Three of these fix a ball joint's steel plate to a car's control arm. The fitter reaches only the nut, from below, so the part has to stay in the plate and must not turn.

The plate is 7 mm thick with 11 mm holes. Zero is its upper face. The arm lies directly under the plate and takes an M10 thread; arm, nut and lead-in together need up to 30 mm below the plate.

Above the plate, the nearest hole is 30.4 mm from the joint's axis, and a rubber boot's bead reaches out to 21 mm from that axis.

In a hard bend the arm pushes the plate sideways with 7 kN, which the three clamp by friction. Salt spray. The need is 600,000 a year.

Friction has to hold 7 kN, so clamping force sets the strength. At class 10.9 an M10 gives about 58 mm² × 940 MPa × 0.7 = 38 kN. Three of them at a friction of 0.15 hold 17 kN.

At 600,000 a year it is cold headed from 23MnB4 wire, with knurl and thread rolled, then hardened and zinc coated.

A knurl 11.48 mm across its crests and 6 mm long presses into the 11 mm hole and stops the stud from turning. The program draws it as a plain cylinder of 11.08 mm. It ends inside the 7 mm plate, so only thread enters the arm. The round head is 17 mm across and 4 mm high, which leaves 0.9 mm to the boot's bead. The shank is 38 mm long and ends in a plain point, 4 mm long and tapering to 7 mm, that finds the arm's hole and starts the nut straight.

CAD program (CadQuery, mm):

```python
"""Plate stud."""

import cadquery as cq

PLATE_THREAD, KNURL_D, KNURL_BITE, KNURL_LENGTH, STUD_LENGTH = 10, 11, 0.04, 6, 38  # the knurl's crests stand 0.2 higher

STUD_HEAD = [(0, 4), (8.5, 4), (8.5, 0), (KNURL_D / 2 + KNURL_BITE, 0), (KNURL_D / 2 + KNURL_BITE, -KNURL_LENGTH)]
STUD_POINT = [(3.5, 1 - STUD_LENGTH), (3.5, -STUD_LENGTH), (0, -STUD_LENGTH)]
corners = [*STUD_HEAD, (PLATE_THREAD / 2, -KNURL_LENGTH - 1), (PLATE_THREAD / 2, 4 - STUD_LENGTH), *STUD_POINT]

result = (
    cq.Workplane("XZ")
    .polyline(corners)
    .close()
    .revolve(360, (0, 0, 0), (0, 1, 0))
    .faces(">Z")
    .edges("%CIRCLE")
    .fillet(1.5)
    .faces("<Z")
    .edges("%CIRCLE")
    .fillet(0.5)
)
```
